Grinding water and slurry run over a flat 2 mm stainless cover, and this part must keep them out of the Ø155 hole through which a chuck's air-bearing shaft rises. Taking the cover's top as zero, the chuck's base turns above it at up to 500 rpm with its underside at 32 mm; a ring groove in that underside, from Ø149 to Ø165 and 6 mm deep, is there for this part to enter without touching. The cover tilts with the chuck, screw heads stand on the cover on a Ø200 circle, and 40 parts are needed a year.

No rubbing seal belongs beside an air bearing, so this is one half of a labyrinth: a plain standing ring that reaches into the chuck's groove.

Stainless tube 159 x 2 fits the job as it comes. Its Ø155 bore lines up with the hole in the cover, and its wall stands in the middle of the groove with 3 mm free on each side. The cover tilts with the chuck, so these gaps stay even.

I saw it 36 mm long. It then reaches 4 mm into the groove and stays 2 mm below the groove's roof, so splashed water has to climb and turn twice to get in. The foot is TIG-welded to the cover all round, because water stands there. In 304 both parts are passivated together, and there is no coat to wear off.

CAD program (FreeCAD, mm):

```python
"""Cover collar."""

import FreeCAD as App
import Part
from FreeCAD import Vector

SHEET = 2
BED_TOP = 735
RAIL_25 = dict(top=36)
CHUCK_TOP = 1020
SADDLE_Z = BED_TOP + RAIL_25["top"]
SADDLE_T = 35
TILT_H = 30
WORK_FLANGE_Z = SADDLE_Z + SADDLE_T + TILT_H
WORK_FLANGE_T = 35
THRUST_Z = WORK_FLANGE_Z + WORK_FLANGE_T
THRUST_T = 25
THRUST_RING_T = 30
COVER_Z = THRUST_Z + THRUST_T + THRUST_RING_T
CHUCK_T = 35
BASE_T = 25
BASE_Z = CHUCK_TOP - CHUCK_T - BASE_T
BELLOWS_TOP = COVER_Z + SHEET
COLLAR_BORE, COLLAR_H = 155, BASE_Z + 4 - BELLOWS_TOP


def ring(outside, inside, z0, z1):
    base = Vector(0, 0, z0)
    outer = Part.makeCylinder(outside / 2, z1 - z0, base)
    return outer.cut(Part.makeCylinder(inside / 2, z1 - z0, base))


d = COLLAR_BORE + 2 * SHEET
wall = SHEET
length = COLLAR_H

tube = ring(d, d - 2 * wall, 0, length)

result = tube
Part.show(result)
```
